A clamp's draw bolt needs a head that lies across its shank and beds in a curled sleeve. The sleeve has a 9.6 mm bore, is 21 mm long, and has a hole in its middle that reaches 4.2 mm either way along its axis. Outside it, two straps take the load from 4.25 mm to 10.5 mm either side of the middle. The shank's foot is 6.5 mm in diameter with a 118 degree point, stays full to 3 mm from the head's axis, and is butt welded in. The head takes 4.3 kN of pull and keeps the bolt from turning with its nut. 20,000 are made each year, for use in damp and oil mist.

A round pin suits a round bore: it beds along its length, and lying across the shank it stops the bolt from turning. At 9.5 mm it has 0.1 mm of play in the sleeve.

The pin is 16 mm long, so it reaches under both straps and the load passes almost straight through the sleeve's wall. Its ends have 1.5 mm radii, which leaves 2.3 mm of straight pin beyond the hole at each side. Counting only that, the pressure is 4300 / (2 × 2.3 × 9.5), or about 100 MPa.

I upset it from 23MnB4 wire, the same steel as a class 8.8 bolt, so that both can be hardened and zinc plated as one after welding. A drilled seat with a 118 degree cone takes the foot and centres it for the weld.

CAD program (OpenSCAD, mm):

```openscad
// Cross head.

$fn = 96;

BOLT_D = 6;
BOLT_L = 95.5;
TIP = 0.6;
// the round cross head, butt welded to the shank
HEAD_D = 9.5;
HEAD_L = 16;
HEAD_R = 1.5;
// the shank's swollen end; its point, in the weld
FOOT_D = 6.5;
FOOT_FROM = 3;
FOOT_TO = 6;
FOOT_TAPER = 1;
FOOT_POINT = 118;
FOOT_TIP = FOOT_FROM - FOOT_D / 2 / tan(FOOT_POINT / 2);

module shank() {
    rotate([0, 90, 0])
        rotate_extrude()
            polygon([
                [0, FOOT_TIP],
                [FOOT_D / 2, FOOT_FROM],
                [FOOT_D / 2, FOOT_TO],
                [BOLT_D / 2, FOOT_TO + FOOT_TAPER],
                [BOLT_D / 2, BOLT_L - TIP],
                [BOLT_D / 2 - TIP, BOLT_L],
                [0, BOLT_L]
            ]);
}

module head() {
    difference() {
        rotate_extrude()
            intersection() {
                offset(r = HEAD_R)
                    offset(delta = -HEAD_R)
                        square([HEAD_D, HEAD_L], center = true);
                translate([0, -HEAD_L / 2])
                    square([HEAD_D / 2, HEAD_L]);
            }
        shank();
    }
}

head();
```
